- Needed: 1,200 a year, four for each mobile standing frame.
- It connects a bought castor to the round steel rail above it.
- Datum: the castor's flat top face, z up along its stem.
- Castor: M12 stem with 24 mm of thread above that face; the head is 46 mm across.
- Rail: 38 mm outside, 3 mm wall, axis level at z = 30. It has a 20.2 mm hole in its underside, in line with the stem.
- Load: 680 N upward from a tyre that touches the floor 42 mm off the stem's axis, in any direction as the castor swivels.
- The castor must screw out for replacement; the joint to the rail is permanent.

A thread in a 3 mm tube wall would not hold a swivelling castor, so the stem gets a solid steel boss that is welded to the rail.

It is turned from bar in two diameters. The lower part is 26 mm across and 11 mm high, which fills the distance from the castor's face to the underside of the rail. The upper 20 mm spigot enters the rail's hole and stands 16 mm above the shoulder, so the hole locates the boss for welding. The total height of 27 mm takes all 24 mm of the stem's thread.

The tyre's offset bends the boss: 680 N × 42 mm = 28.6 Nm. The spigot with its 12 mm bore has a section modulus of 684 mm³, so it sees 42 MPa.

The thread is tapped after welding, since heat would distort a finished one. Chamfers of 1 mm break the edges at both ends.

The part in build123d (millimetres):

```python
"""Castor boss."""

import math
from build123d import *

RAIL_D = 38
RAIL_Z = 174
BOSS_D = 26
BOSS_SPIGOT = 20
CASTOR_TOP = 144


def corners(points, closed=True):
    """For each corner: the point, its radius, and the directions in and out."""
    p = [Vector(q[0], q[1]) for q in points]
    for k, q in enumerate(points):
        into, out = (p[k] - p[k - 1]).normalized(), (p[(k + 1) % len(p)] - p[k]).normalized()
        if not closed:
            into, out = out if k == 0 else into, into if k == len(p) - 1 else out
        yield p[k], q[2] if len(q) > 2 else 0, into, out


def outline(points, plane=Plane.XY):
    """A face through corners (x, y, radius)."""
    marks = []
    for p, r, a, b in corners(points):
        half = math.radians(a.get_angle(b) / 2)
        run = r * math.tan(half)
        marks.append((p - a * run, p + (b - a).normalized() * r * (1 / math.cos(half) - 1) if run else None, p + b * run))
    with BuildSketch(plane) as sketch:
        with BuildLine():
            for (start, middle, end), following in zip(marks, marks[1:] + marks[:1]):
                if middle is not None:
                    ThreePointArc(start, middle, end)
                if (following[0] - end).length > 1e-4:
                    Line(end, following[0])
        make_face()
    return sketch.sketch


def lathe(points):
    """The half section (radius, z) of a round piece."""
    return outline(points, Plane.XZ)


shoulder = RAIL_Z - RAIL_D / 2 - CASTOR_TOP
with BuildPart() as boss:
    revolve(lathe([(6, 0), (BOSS_D / 2 - 1, 0), (BOSS_D / 2, 1), (BOSS_D / 2, shoulder), (BOSS_SPIGOT / 2, shoulder), (BOSS_SPIGOT / 2, shoulder + 15), (BOSS_SPIGOT / 2 - 1, shoulder + 16), (6, shoulder + 16)]), Axis.Z)

result = boss.part
```
